At the foot of a mobile robot's arm, one housing links a pitch joint to a roll joint. Their axes cross at the datum: x forward along roll, y left along pitch, z up. The pitch reducer's output meets it at y = −7, with a 16 mm recess and eight M6 threads on a 42 mm circle, and on the same circle a 4 mm pin that stands out 5 mm at x = 8, z = −19.4; a hollow journal with a 28 mm spigot sits at y = 13.5. On the roll axis an 85 mm reducer, with twelve M3 screws on 75 mm, seats at x = 51.5. A 25 × 37 × 7 bearing runs back from x = −43.5, and an 8 mm input shaft passes through on two 8 × 16 × 5 bearings. The 30 mm roll motor lies parallel at y = 8, z = 42, its face at x = −42.5, and moves in z to tension a belt; its plate takes two M3 screws at y = 8 ± 19.5. A cover's bracket lies on top at z = 60, with two M3 screws at x = −39, y = 8 ± 20. A home switch, its tip at x = −43.5, y = 13, z = −31, needs the edge of a metal flag 1 mm in front of it. Loads are 282 N m about y and 208 about x. Two are needed a year, for indoor use.

Three reducer and bearing faces must stay true to each other, so the housing is one piece of 6061, milled from front, rear and both sides, with two threads drilled from the top.

- **Pitch:** the core is 20.5 mm thick and 52 high. Six M6 screws of class 12.9 pass through it and clamp the journal too. The other two threads stay empty, because their holes would break into the 11 mm shaft bore. Friction holds 6 × 15 kN × 0.15 × 21 mm = 283 N m, which only just covers the load. The bore leaves a thin 1.5 mm wall at the output face.
- **Roll:** an 87 mm flange, 9 thick, has a 1.5 mm deep pilot recess for the reducer. A 25 mm journal at the rear carries the bearing, with one of the shaft's own two bearings inside it; the other sits in the middle of the flange.
- **Motor:** a 7 mm lug stands up behind. Its 30.6 mm slot is open at the top, so the motor can slide in z.

The model, in FreeCAD:

```python
"""Ankle cross."""

import math

import FreeCAD as App
import Part
from FreeCAD import Vector

CLEAR = {3: 3.4, 4: 4.5, 5: 5.5, 6: 6.6, 8: 9}
PITCH = {3: 0.5, 4: 0.7, 5: 0.8, 6: 1, 8: 1.25, 12: 1.75}
LEAD_IN = 0.4  # chamfer at seats, spigots and shaft ends
DOWEL_D, DOWEL_L = 4, 10
CHEEK_OUT = 56
PILOT = 1.5  # depth of the pilot recesses
UNIT_D = {25: 85, 20: 70}
CASE_PCD = {25: 75, 20: 62}
CASE_SCREWS = 12
ISLAND_D = 22
CUP_FLOOR = 3
UNIT_Z = CHEEK_OUT - CUP_FLOOR
CUP_L = {25: 34, 20: 29}
CUP_SCREWS = 8
DRIVE_SCREW = {25: (6, 35), 20: (6, 40)}
CUP_BEARING = {25: (58, 83, 12), 20: (52, 68, 11)}
DRIVE_PCD, DRIVE_PILOT, DRIVE_PILOT_H, DRIVE_PIN_ANGLE = 42, 16, 2.5, 67.5  # a pitch joint's output flange
INPUT_BEARING = (8, 16, 5)
SUPPORT_BEARING = (25, 37, 7)
INPUT_WAY = 11
PRESS, SLIP, CORE_FILLET = 0.008, 0.02, 6.5  # on the diameter: a bearing's journal, a pilot
INPUT_SEAT = INPUT_BEARING[1] - PRESS
CORE_HALF, CORE_R, CORE_REAR, TAIL_FLAG = 13.5, 26, -42.5, 35
FLANGE_X = {25: 44, 20: 37}
FLANGE_D = {25: 87, 20: 76}
FLANGE_T = 9
LUG_T, LUG_HALF, LUG_FOOT, LUG_TOP, LUG_SCREW_Y = 7, 24.5, 26, 60, 20
ROLL_MOTOR = {25: (8, 42), 20: (0, 43)}  # y and z in its cross housing; the ankle's stands aside, clear of the pitch joint's bearing
TRUNNION_D = 28
POST_REAR = (-51.5, -43.5)
MOTOR_D = 30
PLATE_EAR = {30: 19.5, 40: 24.5}

UP = Vector(0, 0, 1)
DOWN = Vector(0, 0, -1)
FORE = Vector(1, 0, 0)
AFT = Vector(-1, 0, 0)
LEFT = Vector(0, 1, 0)


def polar(r, degrees):
    return r * math.cos(math.radians(degrees)), r * math.sin(math.radians(degrees))


def circle_of(pcd, count, start=0):
    return [polar(pcd / 2, start + 360 * k / count) for k in range(count)]


def frame(at, x_way, z_way):
    """The placement with its x and z axes along those ways."""
    return App.Placement(at, App.Rotation(x_way, z_way.cross(x_way), z_way, "ZXY"))


def moved(shape, place):
    return shape.transformed(place.toMatrix())


def rod(d, start, end):
    """A cylinder from one point to another."""
    way = end - start
    return Part.makeCylinder(d / 2, way.Length, start, way)


def outline(points, at, x_way, y_way):
    """A polygon's face; a third number at a corner is its own radius."""
    corners = [at + x_way * p[0] + y_way * p[1] for p in points]
    edges, ends = [], []
    for k, corner in enumerate(corners):
        if len(points[k]) == 2:
            ends.append((corner, corner))
            continue
        r = points[k][2]
        a = (corners[k - 1] - corner).normalize()
        b = (corners[(k + 1) % len(corners)] - corner).normalize()
        half = a.getAngle(b) / 2
        start, end = corner + a * (r / math.tan(half)), corner + b * (r / math.tan(half))
        middle = corner + (a + b).normalize() * (r / math.sin(half) - r)
        edges.append(Part.Arc(start, middle, end).toShape())
        ends.append((start, end))
    for k in range(len(ends)):
        edges.append(Part.LineSegment(ends[k - 1][1], ends[k][0]).toShape())
    return Part.Face(Part.Wire(Part.sortEdges(edges)[0]))


def oblong(length, width, centre):
    """An upright slot's face, square to x."""
    r, half = width / 2, (length - width) / 2
    a, b = centre + Vector(0, -r, -half), centre + Vector(0, r, -half)
    c, d = centre + Vector(0, r, half), centre + Vector(0, -r, half)
    return Part.Face(Part.Wire([
        Part.Arc(a, centre + DOWN * (length / 2), b).toShape(),
        Part.LineSegment(b, c).toShape(),
        Part.Arc(c, centre + UP * (length / 2), d).toShape(),
        Part.LineSegment(d, a).toShape(),
    ]))


def turned(profile):
    """The solid of revolution about z of (radius, z) corners."""
    points = [Vector(r, 0, z) for r, z in profile]
    return Part.Face(Part.makePolygon(points + points[:1])).revolve(Vector(0, 0, 0), UP, 360)


def tapped(m, at, way, depth=None, through=None):
    """A thread at its major diameter; a blind one has its core hole three pitches deeper."""
    if through:
        return rod(m, at, at + way * through)
    return rod(m, at, at + way * depth).fuse(rod(m - PITCH[m], at, at + way * (depth + 3 * PITCH[m])))


def screw_hole(m, at, way, length):
    """A clearance hole."""
    return rod(CLEAR[m], at, at + way * length)


def seat(d, at, way, depth):
    """A fitting bore with its lead-in."""
    r = d / 2
    bore = turned([(0, 0), (r + LEAD_IN, 0), (r, LEAD_IN), (r, depth), (0, depth)])
    return moved(bore, App.Placement(at, App.Rotation(UP, way)))


def case_holes(size):
    return circle_of(CASE_PCD[size], CASE_SCREWS, 180 / CASE_SCREWS)


def drive_face(size):
    """z of a pitch joint's output face."""
    return CUP_L[size] + CUP_BEARING[size][2]


DRIVE_THREADS, DRIVE_DOWEL = circle_of(DRIVE_PCD, CUP_SCREWS), polar(DRIVE_PCD / 2, DRIVE_PIN_ANGLE)
DRIVE_HOLES = [(x, y) for x, y in DRIVE_THREADS if abs(y) > INPUT_WAY]  # two stay empty, where the roll shaft crosses


def reducer_seat(body, size, at, depth, bearings, wall):
    """The circular spline's pilot, and in its middle the seat of the input bearings."""
    base, top = Vector(0, 0, 0), Vector(0, 0, depth)
    recess = seat(UNIT_D[size], top, DOWN, depth).cut(rod(ISLAND_D, base, top))
    tools = [recess, seat(INPUT_SEAT, top, DOWN, bearings * INPUT_BEARING[2]), rod(INPUT_WAY, base, Vector(0, 0, -wall))]
    return body.cut([moved(tool, at) for tool in tools])


def flat_seat(body, size, at):
    """In a cross housing's flange; the case screws come through the reducer."""
    body = reducer_seat(body, size, at, PILOT, 1, FLANGE_T - PILOT)
    return body.cut([moved(tapped(3, Vector(x, y, 0), DOWN, through=FLANGE_T + 1), at) for x, y in case_holes(size)])


def drive_seat(body, size, at):
    """The spigot, dowel hole and screw holes of a piece on a pitch joint's output, and the hollow journal's pilot in its other face."""
    face, back, r = drive_face(size), UNIT_Z + CORE_HALF, (DRIVE_PILOT - SLIP) / 2
    tip = face - DRIVE_PILOT_H
    spigot = turned([(0, tip), (r - LEAD_IN, tip), (r, tip + LEAD_IN), (r, face), (0, face)])
    body = body.fuse(moved(spigot, at)).removeSplitter()
    tools = [rod(DOWEL_D, Vector(*DRIVE_DOWEL, face), Vector(*DRIVE_DOWEL, face + DOWEL_L / 2 + 1)),
             seat(TRUNNION_D, Vector(0, 0, back), DOWN, DRIVE_PILOT_H + 0.5)]
    tools += [screw_hole(DRIVE_SCREW[size][0], Vector(x, y, face), UP, back - face) for x, y in DRIVE_HOLES]
    return body.cut([moved(tool, at) for tool in tools])


def plate_screws(d=MOTOR_D):
    return [(0, -PLATE_EAR[d]), (0, PLATE_EAR[d])]


CROSS_PITCH = frame(Vector(0, -UNIT_Z, 0), FORE, LEFT)


def roll_motor_at(size):
    return frame(Vector(CORE_REAR, *ROLL_MOTOR[size]), UP, AFT)


def lug_spots(size):
    return [(CORE_REAR + LUG_T / 2, ROLL_MOTOR[size][0] + y) for y in (-LUG_SCREW_Y, LUG_SCREW_Y)]


def roll_joint(size):
    return frame(Vector(FLANGE_X[size] + FLANGE_T - PILOT, 0, 0), LEFT, FORE)


def cross_housing(size):
    """Sits on the pitch reducer's output, and carries the roll reducer, its shaft and its motor."""
    near, front, journal, aside = drive_face(size) - UNIT_Z, FLANGE_X[size], POST_REAR[1], ROLL_MOTOR[size][0]
    ear, f = CORE_REAR + LUG_T, CORE_FILLET
    waist = [(ear, CORE_R + f + 0.5), (ear, CORE_R, f), (front, CORE_R, f), (front, CORE_R + f + 0.5), (front + 1, CORE_R + f + 0.5)]
    core = [(CORE_REAR, CORE_R + f + 0.5), *waist, *((c[0], -c[1], *c[2:]) for c in reversed(waist)), (CORE_REAR, -CORE_R - f - 0.5)]
    body = outline(core, Vector(0, near, 0), FORE, UP).extrude(LEFT * (CORE_HALF - near))
    flange = rod(FLANGE_D[size], Vector(front, 0, 0), Vector(front + FLANGE_T, 0, 0))
    lug = [(near, -TAIL_FLAG), (CORE_HALF, -TAIL_FLAG), (CORE_HALF, LUG_FOOT - 2 - aside, 8), (aside + LUG_HALF, LUG_FOOT + 8), (aside + LUG_HALF, LUG_TOP),
           (aside - LUG_HALF, LUG_TOP), (aside - LUG_HALF, LUG_FOOT + 8), (near, LUG_FOOT - 2, 8)]
    lug = outline(lug, Vector(CORE_REAR, 0, 0), LEFT, UP).extrude(FORE * LUG_T)
    body = body.fuse(flange).fuse(lug).removeSplitter()
    body = body.cut(oblong(60, MOTOR_D + 0.6, Vector(CORE_REAR, aside, CORE_R + 0.2 + 30)).extrude(FORE * (LUG_T + CORE_FILLET)))

    r, w, step = (SUPPORT_BEARING[0] + PRESS) / 2, SUPPORT_BEARING[2], CORE_REAR - journal
    trunnion = turned([(0, 0), (TRUNNION_D / 2, 0), (TRUNNION_D / 2, step), (r, step), (r, step + w - LEAD_IN), (r - LEAD_IN, step + w), (0, step + w)])
    body = body.fuse(moved(trunnion, frame(Vector(CORE_REAR, 0, 0), UP, AFT))).removeSplitter()

    body = drive_seat(body, size, CROSS_PITCH)
    body = flat_seat(body, size, roll_joint(size))
    end = Vector(journal - w, 0, 0)
    body = body.cut([seat(INPUT_SEAT, end, FORE, INPUT_BEARING[2]), rod(INPUT_WAY, end, Vector(front + 1, 0, 0))])
    body = body.cut([moved(tapped(3, Vector(x, y, 0), DOWN, through=LUG_T), roll_motor_at(size)) for x, y in plate_screws()])
    body = body.cut([tapped(3, Vector(*spot, LUG_TOP), DOWN, 7) for spot in lug_spots(size)])
    return body.removeSplitter()


result = cross_housing(25)
Part.show(result)
```
